A tracked robot's hull ends in a half-cylinder nose of 135 mm outside radius, in welded aluminium. A housing on it must hold the driving camera and two pilot lamps. Sizes are from the cylinder's axis and the robot's middle.

- Camera: M20 × 1.5 barrel, 26 mm long, looking forward, 103 mm up, with its flange face seated 154 mm ahead.
- Lamps: M8 barrels 12 mm long, 114 mm up, 24 mm to each side.
- Their leads leave the hull through a 20 mm hole, 45° up the nose. Its grommet is 21 mm across on the outside and must be covered.
- Two flat side plates close the ends; their inner faces are 104 mm apart.
- The winch's cradle lies 178 mm up, the bumper's front 175 mm ahead.
- Hose spray, mud and light knocks.
- 40 a year.

The housing has to put three threaded barrels in a flat front and keep water off the lead hole. I fold it from one strip of 4 mm 5052, 104 mm wide, so it welds to the nose and only the two ends need closing. Four millimetres gives the M20 thread 2.7 turns and the M8 threads 3.2, enough for light fittings set with threadlocker, with no nuts to reach inside.

The top runs level from the crown of the nose, where it lies tangent, to the front face 154 mm ahead. The bottom flange returns to the nose 80 mm above the axis. There it meets the skin about 20 mm below the lead hole's centre, measured round the curve. The upper edge of its square-cut end stays about 17 mm from that centre, so the 21 mm grommet clears it by over 6 mm. The two bends have a 6 mm inside radius. Laser cutting and two strokes of the press brake need no special tool. The camera's hole ends under 4 mm from the lower bend, which would pull it oval, so it is cut undersize, then bored to 18.5 mm and tapped after folding.

The part in FreeCAD (millimetres):

```python
"""Nose box. The nose's axis lies at y = -625, z = 320; forward is -y, up is +z, and x = 0 is the robot's middle."""

import math
import FreeCAD as App
import Part
from FreeCAD import Vector

GLAND_D = 20
SPROCKET = (-625, 320)  # y, z
NOSE_R = 135
NOSE_TOP = SPROCKET[1] + NOSE_R
NOSE_BOX = (56, -779, 400, 462)  # half width over the side plates, front, bottom; the last isn't used, as the top lies at NOSE_TOP + NOSE_BOX_T
NOSE_BOX_T, NOSE_EYE_Z = 4, 423
NOSE_LAMPS = [(-24, 434), (24, 434)]


def bend(sheet, y, radius):
    """Rounds the sheet's corners that run along x at that y."""
    edges = [e for e in sheet.Edges if abs(e.CenterOfMass.x) < 1e-4 and abs(e.CenterOfMass.y - y) < 1e-4]
    return sheet.makeFillet(radius, edges)


def drill(piece, spots, d, depth):
    """Holes into the piece from its front, at spots (x, z)."""
    holes = [Part.makeCylinder(d / 2, depth, Vector(x, front, z), Vector(0, 1, 0)) for x, z in spots]
    return piece.cut(holes)


def nose_y(z):
    """Where the nose's skin lies at that height."""
    return SPROCKET[0] - math.sqrt(NOSE_R**2 - (z - SPROCKET[1])**2)


wide, front, low = NOSE_BOX[:3]
t = NOSE_BOX_T
section = [
    (SPROCKET[0], NOSE_TOP + t),
    (front, NOSE_TOP + t),
    (front, low),
    (nose_y(low), low),
    (nose_y(low), low + t),
    (front + t, low + t),
    (front + t, NOSE_TOP),
    (SPROCKET[0], NOSE_TOP),
]
points = [Vector(t - wide, y, z) for y, z in section]
box = Part.Face(Part.makePolygon(points + points[:1])).extrude(Vector(2 * (wide - t), 0, 0))
box = bend(box, front, 6 + t)
box = bend(box, front + t, 6)
box = drill(box, [(0, NOSE_EYE_Z)], GLAND_D, t)
box = drill(box, NOSE_LAMPS, 8, t)

result = box
Part.show(result)
```
